Needed: 50,000 a year of the arm that holds the rear left rotor of a folding quadcopter. Datum: hinge axis and underside of the root; x runs along the arm, y away from the folded body.

- Fixed post 5.0 mm; lugs 0.5 mm below the root and 8.8 mm above. The lower lug reaches x 12.5 when folded.
- Opens 120° anticlockwise seen from above. A stop face under the root, beside a 9.2 mm boss, then stands at 83.5° from x; the space before it is 5 mm deep and 175° long.
- A 7.6 mm spring (41 to 53 N) and an 11.8 mm cam with two 2.5 mm keys sit in the root, with three leads up to 1.4 mm thick.
- Motor axis (108.7, 6), seat z -1.5, four M2 on a 12 mm circle, bell 23.5 mm, thrust 2.7 N.
- Controller 60 x 11.4 mm, fitted from below, and under it a 1.2 mm cover with a tab 5.2 mm high on each side, from x 46.7 to 76.7. Two 1.7 mm thread-forming screws, at x 34.7 and 88.7, hold both.
- Ground at z -12, met by a rubber foot 6.4 x 1.9 mm under the motor.

The lower lug sets the shape. The root must lie above it while the motor sits low, so between about x 13 and 22 the arm steps down 4.5 mm and outward 1.9 mm. Beyond that it is a plain channel 15 mm wide and 13 mm high, open below for the controller, with 1.3 mm side walls, each notched 5.3 mm high from below for the cover's tab. It is moulded in ABS between two halves.

A dog hangs 3 mm under the root, between radii of 4.9 and 7 mm. It meets the stop face when the arm is open. It is 50° long, so with 120° of swing it uses 170° of the 175° available.

The root is a cup: a 5.3 mm bore runs on the post, and ribs key the cam so that it slides but can't turn. The leads' entry window slants with the arm's side, to keep a full wall beside it. Under the pod, a short boss ends 1.9 mm above the ground and takes the rubber foot.

CAD program (build123d, mm):

```python
"""Rear left arm. The origin lies on the hinge axis, 4.5 mm below the root's underside.
The arm is drawn as the right one, with y toward the folded body, and mirrored at the end. What serves only front arms isn't built here."""

import math
from build123d import *

WALL = 1.3
DRAFT = 0.6
COVE = 0.7
FOOT_COVE = 0.4
SHUT_OFF = 4  # lean of a window's edge, where the mould's halves shut on each other
PLAY = 0.15  # a side, between moulded pieces that slide or turn
BOARD = 1.0  # thickness of all circuit boards
SHELL_PILOT = 1.3
SHELL_BOSS = 4.0
M2_CLEAR = 2.3
M2_HEAD_ROOM = 4.4
FRONT_HINGE, REAR_HINGE = (-27.2, 35.5, 41.5), (67.5, 31.2, 12)  # x, y, underside of the root
REAR_TOE = 1.5  # the folded rear arms point outward so far
SWING = 120
ROOT_R, ROOT_H = 7.5, 8.5
POST_D = 5.0
CUP_R, ROOT_FLOOR = 6.2, 1.3  # the root is a cup, which holds the detent and the leads
GUARD_R, LEAD_H = (3.9, 4.7), 3.6  # the leads lie between this wall and the cup's
LEAD_ENTRY, LEAD_EXIT, WINDOW_SILL_R = (1.8, 2.7, 5.9), (95, 152), 5.85  # their windows: from x and between two y, and between two angles
KEY_W, KEY_RIB, KEY_R = 2.6, 1.0, 4.95  # the cam's two keys slide between ribs of the cup
REAR_THRUST_ARC = (150, 335)
DOG_R = (4.9, 7)
DOG_H = 3
DOG_ANGLE = 50
ARM_DRAFT, ARM_EDGE = 1, 0.5
REAR_ARM = dict(length=108.7, offset=-1.9, pod_y=-6, height=13, root_z=4.5, pod_z=-4.5, skirt=[(21, 0), (16, -2.3, 8)])
JOG = (13, 22)  # the rear arm steps out and down between these
STEP_FACE, STEP_LEAN = [(11.3, -9), (11, -4.8), (26.5, 8)], 12  # the front arm rises behind this line
POD_R, POD_H, POD_BORE_R, POD_BLEND, POD_FLARE = 13.4, 13, 12.25, 10, 20
MOTOR_SEAT = 7.5  # above the pod's underside
MOTOR_PCD = 12  # four M2, as on the base of an 1806 motor
SLOT_W, SLOT_R = 5, 13.7  # way of the motor's leads
LEG_TOP, LEG_FOOT = (6.7, 16.4, 6.5), (7.1, 12, 5.6)  # front and back from the motor's axis, half width
FOOT_D, FOOT_H = 6.4, 1.9
TAB_FROM, TAB_TO, TAB_H, TAB_R = 32, 62, 5.2, 1.5
COVER_SCREWS = (20, 74)
ESC_Z = 5.9
SEAM_GAP = 0.1


def outline(points, radius=0):
    """A flat face through corners (x, y) or (x, y, radius)."""
    corners = [Vector(p[0], p[1]) for p in points]
    runs = []
    for k, here in enumerate(corners):
        r = points[k][2] if len(points[k]) > 2 else radius
        back, on = (corners[k - 1] - here).normalized(), (corners[(k + 1) % len(corners)] - here).normalized()
        half = math.radians(back.get_angle(on)) / 2
        runs.append((here + back * r / math.tan(half), here + (back + on).normalized() * (r / math.sin(half) - r), here + on * r / math.tan(half)) if r else (here,))
    edges = []
    for run, following in zip(runs, runs[1:] + runs[:1]):
        edges += [Edge.make_three_point_arc(*run)] if len(run) > 1 else []
        edges += [Edge.make_line(run[-1], following[0])] if (run[-1] - following[0]).length > 1e-6 else []
    return Face(Wire(edges))


def oblong(x0, x1, y0, y1, radius=0):
    return outline([(x0, y0), (x1, y0), (x1, y1), (x0, y1)], radius)


def pair(*shapes):
    return [copy for shape in shapes for copy in (shape, shape.mirror(Plane.XZ))]


def drafted(face, start, end, angle=DRAFT, plane=Plane.XY):
    """The face, full size at height start above the plane, and drawn in by the draft toward end."""
    face = face.faces()[0]
    face = face if face.normal_at().Z > 0 else -face
    way = (0, 0, abs(end - start))
    solid = Solid.extrude_taper(face, way, angle) if angle else Solid.extrude(face, way)
    return plane.location * Pos(0, 0, start) * (solid if (solid.center().Z > 0) == (end > start) else solid.mirror(Plane.XY))


def peg(at, d, start, end, angle=DRAFT, plane=Plane.XY):
    """A boss or a core pin: d across at height start, narrowing by the draft toward end."""
    height = abs(end - start)
    base = Plane((*at, start), x_dir=(1, 0, 0), z_dir=(0, 0, end - start))
    solid = Solid.make_cone(d / 2, d / 2 - height * math.tan(math.radians(angle)), height, base) if angle else Solid.make_cylinder(d / 2, height, base)
    return plane.location * solid


def lean(height, angle=DRAFT):
    return height * math.tan(math.radians(angle))


def polar(r, angle):
    return r * math.cos(math.radians(angle)), r * math.sin(math.radians(angle))


def sector(inner, outer, start, end):
    """The part of a flat ring that lies between two angles."""
    arcs = [Edge.make_three_point_arc(polar(r, a), polar(r, (start + end) / 2), polar(r, b)) for r, a, b in ((outer, start, end), (inner, end, start))]
    return Face(Wire([arcs[0], Edge.make_line(arcs[0] @ 1, arcs[1] @ 0), arcs[1], Edge.make_line(arcs[1] @ 1, arcs[0] @ 0)]))


def coved(room, end, axis=Axis.Z):
    """The room, rounded where its walls meet its first (0) or its last (-1) face along the axis."""
    return room.fillet(COVE, room.faces().sort_by(axis)[end].edges())


def footed(rib, floor, plane=Plane.XY):
    """The rib or boss with a radius round its foot, where it stands on a floor at that height above the plane."""
    level = plane.offset(floor)
    foot = level.to_local_coords((rib & Face.make_rect(400, 400, level)).face())
    sunk = math.copysign(FOOT_COVE, floor - plane.to_local_coords(rib.center()).Z)
    pad = drafted(Face(foot.outer_wire().offset_2d(FOOT_COVE + 0.05, Kind.INTERSECTION)), 0, sunk, 0, level)
    both = (rib + pad).solid()
    return both.fillet(FOOT_COVE, [edge for face in both.faces().filter_by(level) if abs(level.to_local_coords(face.center()).Z) < 0.01 for wire in face.inner_wires() for edge in wire.edges()])


def arm_plan(arm):
    length, offset, pod_y = arm["length"], arm["offset"], arm["pod_y"]
    with BuildSketch() as plan:
        Circle(ROOT_R)
        if offset:
            tangent = polar(ROOT_R, 90 + math.degrees(math.atan2(offset, JOG[0])))
            add(outline([(0, -ROOT_R), (JOG[0] - 2, -ROOT_R, 8), (JOG[1], offset - ROOT_R, 8), (length, offset - ROOT_R), (length, offset + ROOT_R), (JOG[0] + 1, offset + ROOT_R), tangent]))
        else:
            add(oblong(0, length, -ROOT_R, ROOT_R))
        with Locations((length, pod_y)):
            Circle(POD_R)
        fillet(plan.vertices().filter_by_position(Axis.X, length - POD_R - 0.1, length - 1), POD_BLEND)
    return plan.face()


def pod_flare(arm, grow=0):
    """The cone that cuts the arm back from the bell, above the pod's rim."""
    rim = arm["pod_z"] + POD_H
    r = POD_R + 0.3 + grow
    return peg((arm["length"], arm["pod_y"]), 2 * (r + lean(arm["height"] + 1 - rim, POD_FLARE)), arm["height"] + 1, rim, POD_FLARE)


def motor_holes(x=0, y=0):
    return [(x + u, y + v) for u, v in (polar(MOTOR_PCD / 2, 45 + 90 * k) for k in range(4))]


def pod_room(arm):
    """The pod's bore, the slot from it toward the arm, and the hollow of a front arm's leg."""
    x, y, seat = arm["length"], arm["pod_y"], arm["pod_z"] + MOTOR_SEAT
    return [peg((x, y), 2 * POD_BORE_R + 2 * lean(arm["height"] + 2 - arm["pod_z"] - POD_H), arm["height"] + 2, arm["pod_z"] + WALL),
            drafted(oblong(x - SLOT_R - 0.4, x - 8, y + 0.6 - SLOT_W / 2, y + 1.4 + SLOT_W / 2), arm["pod_z"] + POD_H + 1, max(seat - 1, 0.4), 3),
            *([] if arm["root_z"] else [leg(arm, 1.2) & peg((x, y), 2 * POD_BORE_R - 0.3, arm["pod_z"] + WALL + COVE + 0.1, -50)])]


def skirt(arm):
    """The pod below the arm, and the two cheeks by which the arm's sides sweep down into it."""
    length, offset, pod_z, half = arm["length"], arm["offset"], arm["pod_z"], ROOT_R - WALL
    side = outline([*[(length - back, *rest) for back, *rest in arm["skirt"]], (length - POD_R, pod_z - 0.05), (length + 20, pod_z - 0.05), (length + 20, 0)])
    wide = half + lean(-pod_z, ARM_DRAFT)
    with BuildPart() as under:
        add(drafted(arm_plan(arm), 0, pod_z, ARM_DRAFT))
        fillet(under.edges().group_by(Axis.Z)[0], 1)
        add(drafted(side, -40, 40, 0, Plane.XZ), mode=Mode.INTERSECT)
        add(drafted(oblong(0, length - 6, offset - wide, offset + wide), pod_z, 0, ARM_DRAFT) - peg((length, arm["pod_y"]), 2 * POD_R + 0.1, 0, pod_z, ARM_DRAFT), mode=Mode.SUBTRACT)
    return under.part


def tab_shape(grow=0):
    """The arm cover's side tab, seen from the side; x is measured back from the motor's axis."""
    a, b, top = -TAB_TO - grow, -TAB_FROM + grow, TAB_H + grow
    return outline([(a - lean(TAB_H, 3), 0), (b + lean(TAB_H, 3), 0), (b, top, TAB_R + grow), (a, top, TAB_R + grow)])


def leg(arm, inset=0):
    x, y = arm["length"], arm["pod_y"]
    rings = []
    for (front, back, half), z in ((LEG_TOP, 0), (LEG_FOOT, inset - FRONT_HINGE[2])):
        back = min(back - inset, POD_BORE_R - 0.4) if inset else back
        rings.append((Pos(0, 0, z) * oblong(x + front + inset, x + back, y - half + inset, y + half - inset, 0.5 if inset else 1)).outer_wire())
    return Solid.make_loft(rings, ruled=True)


def root_step(arm):
    """The room under a rear arm's root, which is lifted over the lower lug."""
    return drafted(outline([(-25, -1), (JOG[1] + 1.5, -1), (JOG[0] + 1.5, arm["root_z"], 3), (-25, arm["root_z"])]), -40, 40, 0, Plane.XZ)


def stop_dog(arm):
    """It hangs under a rear arm's root, and swings in the space before the stop face."""
    start = REAR_THRUST_ARC[1] - (180 - REAR_TOE - SWING)
    return drafted(sector(*DOG_R, start, start + DOG_ANGLE), arm["root_z"] + 0.1, arm["root_z"] - DOG_H)


def arm_channel(arm):
    """The inside of the arm, open below; at its end the way for the motor's leads; at its sides the seats of the cover's tabs."""
    length, offset, height, half = arm["length"], arm["offset"], arm["height"], ROOT_R - WALL
    if arm["root_z"]:
        rooms = [drafted(outline([(ROOT_R + 0.1, -half + 0.1, 1), (JOG[0] - 2, -half + 0.1), (JOG[1] + 0.5, offset - half), (length, offset - half), (length, offset + half),
                                  (JOG[0] + 1, offset + half), (ROOT_R + 0.1, offset + half + 0.8)]), 0, height - WALL, ARM_DRAFT)]
    else:
        _, (x1, y1), (x2, y2) = STEP_FACE
        across = (x2 - x1) / (y2 - y1)
        rooms = [drafted(outline([(ROOT_R + 0.1, -half, 1), (length, -half), (length, half), (ROOT_R + 0.1, half)]), 0, ROOT_H - WALL, ARM_DRAFT),
                 drafted(outline([(x1 + 2.6, -half), (length, -half), (length, half), (x1 + 2.6 + across * (half - y1), half), (x1 + 2.6, y1)]), 0, height - WALL, ARM_DRAFT)]
    pod, y = peg((length, arm["pod_y"]), 2 * POD_R + 0.3, arm["pod_z"] + POD_H + 0.1, -1), arm["pod_y"] + 1
    return [*[coved(room, -1) - pod_flare(arm, WALL) - pod for room in rooms],
            drafted(oblong(length - SLOT_R - 3, length - SLOT_R + 0.2, y - SLOT_W / 2 + 0.2, y + SLOT_W / 2 - 0.2), 0, arm["pod_z"] + MOTOR_SEAT + 3.6),
            Pos(length, offset) * drafted(tab_shape(SEAM_GAP), -ROOT_R - 1, ROOT_R + 1, 0, Plane.XZ)]


def lead_ways(arm):
    """The two windows in the root's wall, open below: for the leads' way in from the arm, and out to the body."""
    low, high = arm["root_z"], arm["root_z"] + ROOT_FLOOR + LEAD_H
    (x, near, far), end = LEAD_ENTRY, ROOT_R + 1.5
    entry = outline([(x, near), (end, near), (end, far + arm["offset"] * (end - x) / (JOG[0] - 1)), (x, far)])  # it follows a rear arm's side, which keeps its full wall
    sill = peg((0, 0), 2 * (WINDOW_SILL_R + lean(high + 0.1 - low, 4)), high + 0.1, low - 0.1, 4)
    return [drafted(way, low, high, SHUT_OFF) - sill for way in (entry, sector(WINDOW_SILL_R - 1, ROOT_R + 1, *LEAD_EXIT))]


def root_cup(arm):
    """The room in the root. Four ribs key the cam, and a low wall keeps the leads off the spring."""
    floor, top = arm["root_z"] + ROOT_FLOOR, arm["root_z"] + ROOT_H
    near, far = KEY_W / 2 + 0.1, KEY_W / 2 + 0.1 + KEY_RIB
    rib = drafted(oblong(-ROOT_R, ROOT_R, near, far + 0.1), floor, top, 0.5)
    with BuildPart() as guard:
        add([peg((0, 0), 2 * GUARD_R[1], floor, floor + LEAD_H, 0.5) & drafted(oblong(-ROOT_R, ROOT_R, near + 0.3, ROOT_R), floor, top, 0), rib & peg((0, 0), 2 * ROOT_R, floor, floor + LEAD_H, 0)])
        add(peg((0, 0), 2 * GUARD_R[0] - 0.1, top, floor, 0.5), mode=Mode.SUBTRACT)
    cup = peg((0, 0), 2 * (CUP_R + lean(top - floor, 0.5)), top, floor, 0.5)
    with BuildPart() as room:
        add([coved(cup, 0), cup & drafted(oblong(-ROOT_R, ROOT_R, near + 0.3, ROOT_R), floor, top, 0)])  # the floor stays flat under the leads
        add([*pair(*(rib - peg((0, 0), 2 * KEY_R + 0.1, top, floor, 0.5)).solids()), guard.part], mode=Mode.SUBTRACT)
        add(peg((0, 0), POST_D + 2 * PLAY, floor + 0.1, arm["root_z"] - 1))
    return room.part


def upper_edges(body, above):
    """The outer edges at and above that height, where two faces meet at a corner."""
    def convex(edge):
        a, b = (face for face in body.faces() if edge in face.edges())
        first, second = (face.normal_at(edge @ 0.5) for face in (a, b))
        return first.get_angle(second) > 20 and not body.is_inside(edge @ 0.5 + (first - second) * 0.05)

    return [edge for edge in body.edges() if edge.bounding_box().min.Z > above - 0.1 and convex(edge)]


arm = REAR_ARM
mirror_it = True

length, offset, height, root_z, pod_z = (arm[k] for k in ("length", "offset", "height", "root_z", "pod_z"))
pod, seat = (length, arm["pod_y"]), pod_z + MOTOR_SEAT
with BuildPart() as part:
    add(drafted(arm_plan(arm), 0, height, ARM_DRAFT))
    add(pod_flare(arm), mode=Mode.SUBTRACT)
    if not root_z:  # front arms only: their root is a low tongue
        add(drafted(outline([(-20, -12), (STEP_FACE[0][0] + 1, -12), *[(x + 1, y) for x, y in STEP_FACE[1:]], (STEP_FACE[-1][0] + 1, 12), (-20, 12)]), height + 0.1, ROOT_H, STEP_LEAN), mode=Mode.SUBTRACT)
    (chamfer if root_z else fillet)(upper_edges(part.part, pod_z + POD_H), ARM_EDGE)
    add(skirt(arm))
    if root_z:  # rear arm
        add(root_step(arm), mode=Mode.SUBTRACT)
        add(stop_dog(arm))
        add(peg(pod, FOOT_D + 0.3, pod_z + 0.5, FOOT_H - REAR_HINGE[2] + root_z, 3))
    else:
        add(leg(arm))
    # inside of the arm, with bosses for the controller and the cover
    add(arm_channel(arm), mode=Mode.SUBTRACT)
    for back in COVER_SCREWS:
        add(footed(peg((length - back, offset), SHELL_BOSS, height - WALL / 2, ESC_Z + BOARD), height - WALL))
        add(peg((length - back, offset), SHELL_PILOT + 0.05, ESC_Z + BOARD, height - 1, 0.5), mode=Mode.SUBTRACT)
    # pod: bore, motor seats, screw holes
    bore, *ways = pod_room(arm)
    add(coved(bore, 0), mode=Mode.SUBTRACT)
    add([footed(peg(at, M2_HEAD_ROOM + 2.4, pod_z + WALL / 2, seat), pod_z + WALL) for at in motor_holes(*pod)])
    add(ways, mode=Mode.SUBTRACT)
    for at in motor_holes(*pod):
        add([peg(at, M2_HEAD_ROOM + 0.1, pod_z, seat - 1.6), peg(at, M2_CLEAR, seat - 2, seat + 1, 0)], mode=Mode.SUBTRACT)
    add(root_cup(arm), mode=Mode.SUBTRACT)
    add(lead_ways(arm), mode=Mode.SUBTRACT)

result = part.part.mirror(Plane.XZ) if mirror_it else part.part
```
